Please design the bracket that holds the focus motor of our inspection microscope. The motor stands upright with its screw pointing down, and it lifts the optical head.

The motor is 42.3 mm square, with a 22 mm pilot 2 mm high and four M3 threads, 4.5 mm deep, on a 31 mm square. Its axis runs 22 mm in front of a vertical aluminium base plate, 15 mm thick. The base can be drilled, and its back must stay flush, so whatever holds the bracket comes through from behind.

Normal lift is 62 N. If the slide jams against its upper stop, the motor pulls with up to 330 N before it stalls. The screw has to stay parallel to the guides, so the bracket mustn't work loose. Ten a year.

The bracket is a plain block, 50 x 45 x 10 mm, milled from 6061. It reaches 23 mm in front of the axis, just past the motor's body.

The motor sits on top, centred in a 22.1 mm bore. Four 3.4 mm holes take M3 x 14 screws from below, which leaves 4 mm of thread in the motor.

Two M4 countersunk screws come through the base into the back face. A jam puts 330 N on a 22 mm arm. The block then pivots on its lower edge, 5 mm under the screws, so they share 330 x 22 / 5 = 1,450 N. That stays below what two tightened M4 screws clamp with, so the joint doesn't open.

The two threads lie 14 mm apart, between the pilot bore and the motor's own holes. They are 7 mm deep, and their drill holes end about 2 mm short of the bore.

The model, in FreeCAD:

```python
"""Focus motor plate, drawn where it sits in the focus unit: x runs back from the optical axis toward the base, z up from the underside of the head's arm.

The motor's axis is at x = 101, y = 0, the base's front face at x = 123, and the motor stands on z = 280.
"""

import math
import FreeCAD as App
import Part
from FreeCAD import Vector

UP = Vector(0, 0, 1)
RIGHT = Vector(1, 0, 0)
SIDES = (-1, 1)
PITCH = {3: 0.5, 4: 0.7, 5: 0.8, 6: 1, 8: 1.25, 10: 1.5, 12: 1.75, 16: 2, 18: 1}  # M18 is a fine thread
TAP_DRILL = {3: 2.5, 4: 3.3, 5: 4.2, 6: 5, 8: 6.8, 10: 8.5, 12: 10.2, 16: 14, 18: 17}
CLEARANCE = {3: 3.4, 4: 4.5, 5: 5.5, 6: 6.6, 8: 9, 10: 11}
LEAD_IN = 0.5
HEAD_FACE = 140
BASE_T = 15
HEAD_GAP = 2
BASE_BACK = HEAD_FACE - HEAD_GAP
BASE_X = BASE_BACK - BASE_T
Z_SCREW_X = BASE_X - 22
Z_MOTOR_Z, Z_PLATE_T, Z_PLATE_W, Z_PLATE_SCREWS, Z_MOTOR_HOLES, Z_MOTOR_PILOT = 280, 10, 50, 14, 31, 22  # NEMA 17


def span(size, middle=0):
    return middle - size / 2, middle + size / 2


def grid(width, depth, x=0, y=0):
    return [(x + i * width / 2, y + j * depth / 2) for i in SIDES for j in SIDES]


def level(z, points):
    return [Vector(x, y, z) for x, y in points]


def block(x, y, z):
    return Part.makeBox(x[1] - x[0], y[1] - y[0], z[1] - z[0], Vector(x[0], y[0], z[0]))


def drilled(shape, points, diameter, depth, way=UP):
    """Holes sunk from a face that looks that way."""
    return shape.cut([Part.makeCylinder(diameter / 2, depth, point, -way) for point in points])


def bored(shape, points, diameter, depth, way=UP):
    """A seat with its lead-in."""
    shape = drilled(shape, points, diameter, depth, way)
    return shape.cut([Part.makeCone(diameter / 2 + LEAD_IN, diameter / 2, LEAD_IN, point, -way) for point in points])


def clear(shape, points, size, depth, way=UP):
    """Clearance holes for screws of that size."""
    return drilled(shape, points, CLEARANCE[size], depth, way)


def tapped(shape, points, size, depth, way=UP, blind=False):
    shape = drilled(shape, points, size, depth, way)
    if blind:
        shape = drilled(shape, points, TAP_DRILL[size], depth + math.ceil(3 * PITCH[size]), way)
    return shape


part = block((Z_SCREW_X - 23, BASE_X), span(Z_PLATE_W), (Z_MOTOR_Z - Z_PLATE_T, Z_MOTOR_Z))
part = bored(part, [Vector(Z_SCREW_X, 0, Z_MOTOR_Z)], Z_MOTOR_PILOT + 0.1, Z_PLATE_T)
part = clear(part, level(Z_MOTOR_Z, grid(Z_MOTOR_HOLES, Z_MOTOR_HOLES, Z_SCREW_X)), 3, Z_PLATE_T)
part = tapped(part, [Vector(BASE_X, y, Z_MOTOR_Z - Z_PLATE_T / 2) for y in span(Z_PLATE_SCREWS)], 4, 7, RIGHT, blind=True)

result = part
Part.show(result)
```
